Two motor leads, each 5.5 mm over the rubber, leave a capstan's cast housing below deck through 8.5 mm holes. The wall is about 5.3 mm thick and curved to a 65.5 mm radius, and the holes' centres are 11.4 mm apart. Each lead needs a bush that keeps salt water out, stays in the hole when the lead is tugged, and guides the lead where it bends outside. There is free room on both sides of the wall. With two per winch, that makes 4,000 a year.

One piece of moulded EPDM does the sealing and the holding, and stands salt and weather. The bore is 5.0 mm, so it grips the 5.5 mm lead. The body is 8.9 mm in the 8.5 mm hole.

A barb 10.3 mm across snaps out behind the wall. Its nose tapers to 7.9 mm to enter the hole. The groove between barb and outer shoulder is 5.2 mm long, only 0.1 mm less than the wall. The curve falls away 0.2 mm under the shoulder's edge, so the shoulder doesn't bed all round. The seal is in the hole, where the body's rubber, 1.95 mm thick when free, is squeezed to 1.5 mm between lead and metal.

The outer shoulder is 11 mm across, which leaves 0.4 mm between neighbours. From there the bush runs 15 mm outward, narrowing to 10 mm, and supports the lead where it begins to bend. The round, tapering shape leaves a simple mould.

The model, in FreeCAD:

```python
"""Lead bush."""

import FreeCAD as App
import Part
from FreeCAD import Vector

LEAD_D = 5.5
BUSH_HOLE = 8.5

r, hole = LEAD_D / 2 - 0.25, BUSH_HOLE / 2 + 0.2  # it grips the lead, and is tight in its hole

profile = Part.makePolygon([
    Vector(x, 0, z)
    for x, z in [
        (r, -8),
        (hole - 0.5, -8),
        (hole + 0.7, -5.8),
        (hole + 0.7, -5.2),
        (hole, -5.2),
        (hole, 0),
        (5.5, 0),
        (5, 15),
        (r, 15),
        (r, -8),
    ]
])
bush = Part.Face(profile).revolve(Vector(0, 0, 0), Vector(0, 0, 1), 360)

# outer rim of the top
rim = [
    e for e in bush.Edges
    if isinstance(e.Curve, Part.Circle) and abs(e.Curve.Radius - 5) < 1e-6
]
result = bush.makeFillet(1.5, rim)
Part.show(result)
```
